We need 150 roof plates a year for a pallet truck that carries a sensor mast and is hoisted by its roof for service. Take x rearwards from the steering axis, y from the centre and z from the floor. Two cross beams support the plate at z 724, at x 130 to 145 and 210 to 225. Side covers rest on it at z 734, beyond y ±106. The mast's foot is held by M8 screws at (89, ±75) and (195, ±88) and brings 246 N m when someone shoves the mast. Its cables, a bundle 13 mm along x and 26 mm across, drop through at (119.5, -1). Two M12 eyes outside the foot lift the 335 kg truck, whose centre of mass is near x 190. In front stands a round flange of 72 mm radius about the steering axis. A rear panel closes the body at x 225, and channels stand beyond y ±208.

The beams and the side covers leave exactly 10 mm between them, so the plate is 10 mm thick. I laser-cut it from S355 and weld it to the beams.

That thickness is enough to thread directly. The four M8 holes take the mast's screws without nuts, which nobody could reach once the body is closed. The two M12 holes for the eyes are at (195, ±170), close to the rear beam and nearly in line with the centre of mass. Each carries about 1.6 kN.

The front edge stops at x 74, 2 mm behind the round flange. The sides end at y ±200, 8 mm inside the channels. A 36 x 19 mm slot lets the cables through with room for an edge lining.

The model, in FreeCAD:

```python
"""Roof plate. x and y are the truck's; z = 0 is the plate's underside, 724 above the floor."""

import FreeCAD as App
import Part
from FreeCAD import Vector

SIDES = (-1, 1)
REAR = 225
ROOF_T = 10
ROOF_FRONT = 74
MAST_X = 142
FOOT_SCREWS = [(x, s * y) for x, y in ((-53, 75), (53, 88)) for s in SIDES]


def slot(centre, size):
    """A slot through the plate, its length along y; size is the overall length and the width."""
    x, y = centre
    length, width = size
    r = width / 2
    h = (length - width) / 2
    a, b = Vector(x + r, y - h, 0), Vector(x + r, y + h, 0)
    c, d = Vector(x - r, y + h, 0), Vector(x - r, y - h, 0)
    wire = Part.Wire([
        Part.LineSegment(a, b).toShape(),
        Part.Arc(b, Vector(x, y + h + r, 0), c).toShape(),
        Part.LineSegment(c, d).toShape(),
        Part.Arc(d, Vector(x, y - h - r, 0), a).toShape(),
    ])
    return Part.Face(wire).extrude(Vector(0, 0, ROOF_T))


def pierced(d, points):
    return [Part.makeCylinder(d / 2, ROOF_T, Vector(x, y, 0)) for x, y in points]


MAST_WAY, MAST_WAY_SIZE = (MAST_X - 22.5, 0), (36, 19)  # the slot for the mast's cables
LIFTING_HOLES = [(195, s * 170) for s in SIDES]  # for M12 eye bolts, with the side covers off

plate = Part.makeBox(REAR - ROOF_FRONT, 400, ROOF_T, Vector(ROOF_FRONT, -200, 0))
front_corners = [
    e for e in plate.Edges
    if abs(e.CenterOfMass.x - ROOF_FRONT) < 0.001 and e.BoundBox.ZLength > ROOF_T / 2
    and e.BoundBox.YLength < 1
]
plate = plate.makeFillet(5, front_corners)

cuts = [slot(MAST_WAY, MAST_WAY_SIZE)]
cuts += pierced(12, LIFTING_HOLES)
cuts += pierced(8, [(MAST_X + x, y) for x, y in FOOT_SCREWS])

result = plate.cut(cuts)
Part.show(result)
```
